When a circuit breaker opens, a bought shock absorber with an M20x1.5 body stops its lever, taking up to 40 J over 12 mm. The lever's round lobe slides across the absorber's plunger, which a side-load adaptor guides. At first touch the lobe pushes 33° off the absorber's axis, through a point on it 44 mm from the slots; at the end of the stroke it pushes straight along the axis. Design the piece that holds this absorber between two steel mechanism plates. The plates' inner faces are 64 mm apart; the front one is 4 mm thick, the rear one 6 mm. Both have a slot in line, 8.8 mm by 20.2 mm, its short side along the absorber's axis. That axis runs parallel to the plates, 27 mm behind the front plate's inner face and centred on the slots. Two lock nuts, 24 mm across flats, clamp the absorber from both sides and set its position. One is needed per cabinet, 300 a year.

Stopping 40 J in 12 mm takes 40 / 0.012 = 3,300 N if the force is even, and it acts square to the mount's face. The sliding lobe adds a side force, which is greatest at first touch: 3,300 × tan 33° = 2,100 N. The mount is therefore a flat cross plate, laser cut from 8 mm S355 and zinc plated.

It is 63.8 mm long between the plates and 42 mm wide. A 20 mm wide tenon at each end enters the slots by 3.5 mm at the front and 5.5 mm at the rear, ending just inside the plates' outer faces. The tenons carry the force, so no screws are needed.

The weak section is at the 20.5 mm hole, where 21.5 mm of width remains. The moment there is 3,300 × 27 × 37 / 64 = 51.5 Nm on a modulus of 229 mm³, or 225 MPa. S355 yields at 355 MPa; the absorber's true peak force is still to be measured.

The side force also twists the mount, by 2,100 × 44 = 92 Nm at first touch. The front tenon is nearer and takes 37 / 64 of it, 53 Nm. On a torsion modulus of 0.258 × 20 × 8² = 330 mm³ that is 160 MPa in shear, where S355 yields at about 205 MPa. Part of the twist reaches the section at the hole too, so the 225 MPa there is a lower bound.

CAD program (FreeCAD, mm):

```python
"""Damper mount."""

import FreeCAD as App
import Part
from FreeCAD import Vector

PLAY = 0.2
PLATE_Y, BASE_Y, CRANK_Y = 392, 456, 423  # rear of the front plate, face of the back plate, rear of the 8 mm thick lever that the absorber stops
THIN = 4
MEDIUM = 6
THICK = 8
TENON = 20


def cross_plate():
    """Tenoned into both plates of the mechanism."""
    plate = Part.makeBox(
        BASE_Y - PLATE_Y - PLAY, 42, THICK, Vector(PLAY / 2, -42 / 2, -THICK / 2)
    )
    tenons = Part.makeBox(
        BASE_Y - PLATE_Y + MEDIUM + THIN - 1, TENON, THICK,
        Vector(0.5 - THIN, -TENON / 2, -THICK / 2),
    )
    upright = [e for e in tenons.Edges if e.BoundBox.ZLength > THICK / 2]
    tenons = tenons.makeFillet(1, upright)
    return plate.fuse(tenons).removeSplitter()


hole = Part.makeCylinder(
    20.5 / 2, THICK + 2, Vector(CRANK_Y - THICK / 2 - PLATE_Y, 0, -THICK / 2 - 1)
)
mount = cross_plate().cut(hole)

result = mount
Part.show(result)
```
